- Leads the exhaust of a 12 kW mower engine away from the muffler and forward over the cutting deck.
- Datum: the centre of the muffler's outlet face, which looks straight out to the machine's right. The outlet's bore is 25 mm.
- A 5 mm steel flange with a 28.4 mm hole is welded to the pipe and bolted to that face.
- The gas must leave pointing forward, about 10° outward and 20° down.
- A frame rail passes 269 mm outboard of the datum; the pipe must not reach it.
- The pipe moves with the engine and shares its vibration.
- Hot gas inside, rain and wet grass outside.
- 300 a year.

Hot gas and wet grass would soon rust a thin plain steel pipe, so I choose stainless 304. A tube of 28 × 1.5 mm has the outlet's own 25 mm bore and fits the flange's hole with 0.2 mm all round for the weld.

The gas starts sideways and has to end up forward and down. One bend does both if its plane is tilted: 80° of turn leaves the last 10° outward, and a plane that falls 20° toward the front points the gas at the ground.

The bend's radius is 56 mm, twice the diameter, and it is made over a mandrel so that the thin wall doesn't flatten. At each end 45 mm stays straight, for the bender's clamp and the flange.

The pipe reaches about 120 mm outboard, less than half way to the rail. It is some 170 mm long and weighs under 0.2 kg, so the flange can carry it without a stay.

The model, in build123d:

```python
"""Tail pipe, in the machine's axes: x to its left, y to the rear, z up. The datum, the centre of the muffler's outlet face, is PIPE_START at (-209, -152, 306)."""

from math import cos, radians, sin, tan
from build123d import *

TUBE = 40
DECK_TOP = 115
CRANK_Y = 83
ENGINE_POST_H, ENGINE_PLATE_T = 60, 6  # a belt passes between clutch and deck
ENGINE_PLATE_Z = DECK_TOP + TUBE + ENGINE_POST_H
ENGINE_Z = ENGINE_PLATE_Z + ENGINE_PLATE_T
EXHAUST_AT = (-209, -235, 85)
PIPE_D, PIPE_WALL, PIPE_BEND, PIPE_LEG = 28, 1.5, 56, 45
PIPE_TURN, PIPE_FALL = 80, 20  # the tail pipe blows forward over the deck and out beside the flaps, so that the gas has cooled when it meets the grass
PIPE_Y, PIPE_Z = CRANK_Y + EXHAUST_AT[1], ENGINE_Z + EXHAUST_AT[2]
CUT = Mode.SUBTRACT


def polar(r, angle):
    return r * cos(radians(angle)), r * sin(radians(angle))


PIPE_START, PIPE_TOWARD = (EXHAUST_AT[0], PIPE_Y, PIPE_Z), (0, *polar(1, 180 + PIPE_FALL))

reach = PIPE_LEG + PIPE_BEND * tan(radians(PIPE_TURN / 2))
knee, (out, forth) = Vector(PIPE_START) - Vector(reach, 0, 0), polar(reach, PIPE_TURN)
with BuildPart() as pipe:
    with BuildLine() as way:
        FilletPolyline(PIPE_START, knee, knee - Vector(out, 0, 0) + Vector(PIPE_TOWARD) * forth, radius=PIPE_BEND)
    with BuildSketch(Plane(PIPE_START, z_dir=(-1, 0, 0))):
        Circle(PIPE_D / 2)
        Circle(PIPE_D / 2 - PIPE_WALL, mode=CUT)
    sweep(path=way.wire())

result = pipe.part
```
